The drive wheels of our mower are hollow on their outer side and would fill with wet clippings. We need a cover that closes them and survives brushing along kerbs.

Heights count from the outer face of the wheel's web. The wheel's outer face lies at 21.9 mm. Its rim has a radius of 86, and the hollow inside it one of 82.8 at that face. Outside the rim twelve hollow lugs open outward, with mouths about 15 mm wide that reach to a radius of 102. The web is 3.2 mm thick. It has three 4.5 mm holes on a radius of 62, each midway between two lugs, for 3.9 x 13 screws from behind.

A round cap of 44 mm closes the middle, over the axle screw. It snaps in with a bead 45.5 mm across at a height of 27.5. The mower's skirt lies 14 mm outside the wheel's outer face, and should meet a wall first. The cover turns with the wheel and carries no drive torque. Quantity: 10,000 a year.

Knocks and no drive load point to polypropylene, which bends and comes back. The cover is injection moulded with a skin of 2.5 mm.

Its outline is a star of twelve fingers that lie on the wheel's outer face and close nearly all of each lug's mouth. They end at a radius of about 100, short of the lugs' tips, so the lugs and not the cover meet the ground.

Between the fingers the star's inner corners lie at a radius of 85. The hollow reaches to 82.8, so the edge lies about 2 mm onto the rim all round. With the corners at 78 there would be twelve gaps about 5 mm wide and 16 long for the clippings.

Three bosses of 8.2 mm reach down to the web. The screws come through from behind, so none shows outside, and 9.8 mm of each stands in the plastic: nearly 7 of full thread and a point of about 3. Between the bosses the face is sunk in three closed recesses, which leave three spokes. They have floors, as open windows would let the clippings in.

The middle hole is 44.8 mm wide. Its edge is 2.5 mm thick with its underside at 27.9, just over the cap's bead. The face stands 8.5 mm proud of the wheel, inside the skirt.

CAD program (CadQuery, mm):

```python
"""Wheel cover. z counts from the wheel's inner face; the web's outer face, from which the brief counts, lies at z = 25.1."""

import math
import cadquery as cq

THIN = 2.5
PILOT = 3.1
BOSS = 8.6
WHEEL_W = 47
LUGS = 12
SPOKE_SCREW_R = 62
WHEEL_WEB = 3.2
COVER = [(0, 55.5), (35, 55.5, 2), (36.5, 54.4, 2), (58, 53.6, 120), (74, 51, 2), (76, 49.5, 1), (104, 49.5)]  # radius, height
WINDOW = [(51, 0, 40), (47, 19, 6), (57.5, 41, 1.5), (67.5, 25, 60), (72, 0, 60)]
CAP_R = 22
FINGER = 180 / LUGS


def polar(radius, degrees):
    return radius * math.cos(math.radians(degrees)), radius * math.sin(math.radians(degrees))


def both(half):
    """A whole outline from its half on the +y side, mirrored in the x axis."""
    return [*half, *((p[0], -p[1], *p[2:]) for p in reversed(half) if p[1])]


def outline(points, z=0, grow=0):
    """A closed wire through corners (x, y) or (x, y, radius), moved outward by grow."""
    spots = [cq.Vector(p[0], p[1], z) for p in points]
    hand = math.copysign(1, sum(a.cross(b).z for a, b in zip(spots, spots[1:] + spots[:1])))
    corners = []
    for k, spot in enumerate(spots):
        come, go = (spot - spots[k - 1]).normalized(), (spots[(k + 1) % len(spots)] - spot).normalized()
        turn = math.atan2(come.cross(go).z, come.dot(go))
        out = cq.Vector(come.y + go.y, -come.x - go.x, 0).normalized() * hand
        spot = spot + out * (grow / math.cos(turn / 2))
        radius = points[k][2] if len(points[k]) > 2 else 0
        if radius:
            convex = math.copysign(1, turn * hand)
            radius = max(radius + convex * grow, 0.25)
            reach = radius * abs(math.tan(turn / 2))
            corners.append((spot - come * reach, spot - out * (convex * radius * (1 / math.cos(turn / 2) - 1)), spot + go * reach))
        else:
            corners.append((spot,))
    edges = []
    for corner, following in zip(corners, corners[1:] + corners[:1]):
        if len(corner) > 1:
            edges.append(cq.Edge.makeThreePointArc(*corner))
        if (corner[-1] - following[0]).Length > 1e-6:
            edges.append(cq.Edge.makeLine(corner[-1], following[0]))
    return cq.Wire.assembleEdges(edges)


def stack(points, levels):
    """One outline at several levels (z, grow), with straight flanks between them."""
    return cq.Solid.makeLoft([outline(points, z, grow) for z, grow in levels], True)


def turned(points):
    """A profile (radius, z) revolved about the z axis."""
    profile = outline(points).rotate(cq.Vector(0, 0, 0), cq.Vector(1, 0, 0), 90)
    return cq.Workplane("XZ").newObject([profile]).toPending().revolve(360, (0, 0, 0), (0, 1, 0))


def thrice(solid):
    """A solid repeated at the three windows."""
    return cq.Workplane("XY").polarArray(0, 60 - FINGER, 360, 3).eachpoint(lambda loc: solid.moved(loc))


def face(drop):
    """The room under the cover's outer face, lowered by drop."""
    return turned([(0, 30), *((p[0], p[1] - drop, *p[2:]) for p in COVER), (COVER[-1][0], 30)])


window = both(WINDOW)
star = [polar(r, 360 / LUGS * k + a) for k in range(LUGS) for r, a in ((85, -9.8), (100.7, -6.2), (100.7, 6.2), (85, 9.8))]  # its inner corners lie on the wheel's rim
screws = [polar(SPOKE_SCREW_R, 120 * k - FINGER) for k in range(3)]
foot = (WHEEL_W + WHEEL_WEB) / 2

cover = face(0).intersect(cq.Workplane("XY", origin=(0, 0, 30)).polyline(star).close().extrude(30))
cover = cover.cut(thrice(stack(window, [(46, -3), (56, 1)])))

# hollow below, with a wall left around each window
dishes = thrice(stack(window, [(43.5, -1.4), (55, 3.2)]))
cover = cover.cut(face(THIN).cut(dishes))

# screw bosses, ending within the skin, and their cored holes for thread-forming screws
seats = cq.Workplane("XY", origin=(0, 0, foot)).pushPoints(screws)
bosses = seats.circle((BOSS - 0.4) / 2).extrude(51.5 - foot, taper=-0.6)
pilots = (
    cq.Workplane("XY", origin=(0, 0, foot))
    .pushPoints(screws)
    .circle(PILOT / 2)
    .extrude(50 - foot, taper=0.55)
)
cover = cover.union(bosses).cut(pilots)

cover = cover.cut(cq.Workplane("XY").circle(CAP_R + 0.4).extrude(60))

result = cover
```
